The lid of a rover's welded aluminium box seals on foam all round. The long sides have inward flanges to carry it, but the end walls have none. Design the piece that carries the lid across one end.

1. Datum: the end wall's inner face, the box's centreline and the level of the flanges' top faces.
2. The side flanges are 5 mm thick and end 195 mm each side of the centreline.
3. M5 lid screws stand 19 mm from the wall, at -110, 0 and 110 mm across.
4. The foam band is 10 mm wide on the screws' line, with round ears of 16 mm at the screws. It pushes with 0.6 N/mm.
5. Rain must not enter through the screw holes.
6. Two ends per box, two boxes a year: four pieces.

The foam needs one level face round the whole opening, so this is a flat strip in the flanges' own 5 mm thickness. It is 390 mm long and fills the gap between them. It is welded to the wall along one edge and to the flanges at its ends, and the seams are dressed flush.

A width of 30 mm puts the free edge 11 mm beyond the screws. The foam's ears reach 8 mm, so they lie fully on metal with 3 mm to spare. Each screw holds down about 110 x 0.6 = 66 N of foam, which is little for 5 mm sheet.

The sheet is 5052, which welds well, laser-cut to outline. Three 6.4 mm holes are drilled for closed-end M5 press nuts, which keep water out. The nuts go in before welding, while both faces can be reached.

CAD program (CadQuery, mm):

```python
"""Lid ledge. Its +x edge is welded to an end wall and its ends to the side flanges; the seams are dressed flush.
The origin is the middle of its underside: the wall's inner face is x = 15, the box's centreline y = 0, and the flanges' top faces z = 5."""

import cadquery as cq

BLIND_NUT_HOLE = 6.4
BOX_W = 460
TUB_T = 5
BOX_FLANGE = 35
LEDGE, LEDGE_SCREWS = (30, BOX_W - 2 * BOX_FLANGE), [(-4, y) for y in (-110, 0, 110)]  # it carries the side flanges on across each end

ledge = (
    cq.Workplane("XY")
    .rect(*LEDGE)
    .extrude(TUB_T)
    .pushPoints(LEDGE_SCREWS)
    .circle(BLIND_NUT_HOLE / 2)
    .cutThruAll()
)

result = ledge
```
